Wanted: the bladed wheel of a small suction fan in a battery floor cleaner.
- Datum: the motor's mounting face, distances along the shaft, away from the motor; mm.
- Motor: shaft 2.0 across and 12 long, finely knurled from 5.8 to 10. Rated 2.5 mN m, at 14,000 rpm, clockwise seen from the motor. Its screw heads, 8.5 from the axis, reach to 4.1.
- Chamber: a spiral, radius 29 at its narrowest; floor at 13.5 with the air inlet in its middle.
- A separate front disc, 54 across with a 23 eye, will be fixed to the open edges of the blades. It needs 1.8 of depth between the blades' edges and the floor.
- Duty: about 3 litres of air a second, filtered, with fine dust.
- It must run without balancing weights.
- 60,000 a year.

The motor's torque limits the blades. With radial outflow at 3 l/s, blades out to 23 mm would take 1.2 x 0.003 x 0.023 x 34 = 2.8 mN m; carried to the disc's edge at 27 mm they would take 3.9. So the nine blades end at 23 mm and are swept back, which lowers the torque toward the rated 2.5. The flow is still to be tested.

The wheel is moulded in acetal: a disc 54 mm across and 1.4 mm thick, with blades 5.4 mm high and 1.3 mm thick at the root. They have 1.5° of draft, so they leave the core straight. The gate lies beside the hub, which fills the disc from the middle and helps balance.

The hub is 5.6 mm across and shorter than the blades, to keep the eye open. Its 1.98 mm bore is a light press on the shaft, and the knurl carries the torque. The disc's back sits at 4.8 mm, 0.7 mm clear of the screw heads.

The part in CadQuery (millimetres):

```python
"""Impeller. z = 0 is the disc's front, 6.2 from the motor's mounting face; +z points toward the motor."""

import math
import cadquery as cq

MOTOR_SHAFT_D = 2
PINION_BORE = MOTOR_SHAFT_D - 0.02  # 23 MPa of hoop stress; the shaft's fine knurl carries the torque
IMPELLER_D = 54
IMPELLER_T = 1.4
IMPELLER_HUB = (5.6, 4)
BLADES = 9
BLADE_H = 5.4
BLADE_T = 1.3
BLADE = [(13.2, 0), (17.8, 17), (22.4, 31)]  # radius and angle: swept back, and as long as the motor's rated torque allows


def polar(radius, angle):
    return radius * math.cos(math.radians(angle)), radius * math.sin(math.radians(angle))


def blade_plan(thickness):
    """An arc-shaped slot with round ends."""
    points = [cq.Vector(*polar(*at)) for at in BLADE]
    centre = cq.Edge.makeThreePointArc(*points).arcCenter()
    outer = [p + (p - centre).normalized() * (thickness / 2) for p in points]
    inner = [p - (p - centre).normalized() * (thickness / 2) for p in points]
    return (
        cq.Workplane("XY")
        .moveTo(outer[0].x, outer[0].y)
        .threePointArc(outer[1], outer[2])
        .tangentArcPoint(inner[2], relative=False)
        .threePointArc(inner[1], inner[0])
        .tangentArcPoint(outer[0], relative=False)
        .close()
    )


impeller = cq.Workplane("XY").circle(IMPELLER_D / 2).extrude(IMPELLER_T)

blade = blade_plan(BLADE_T).extrude(-BLADE_H, taper=1.5)
for i in range(BLADES):
    impeller = impeller.union(blade.rotate((0, 0, 0), (0, 0, 1), i * 360 / BLADES))

hub = cq.Workplane("XY").circle(IMPELLER_HUB[0] / 2).extrude(-IMPELLER_HUB[1], taper=3)
impeller = impeller.union(hub)

result = impeller.faces(">Z").workplane(origin=(0, 0, IMPELLER_T)).hole(PINION_BORE)
```
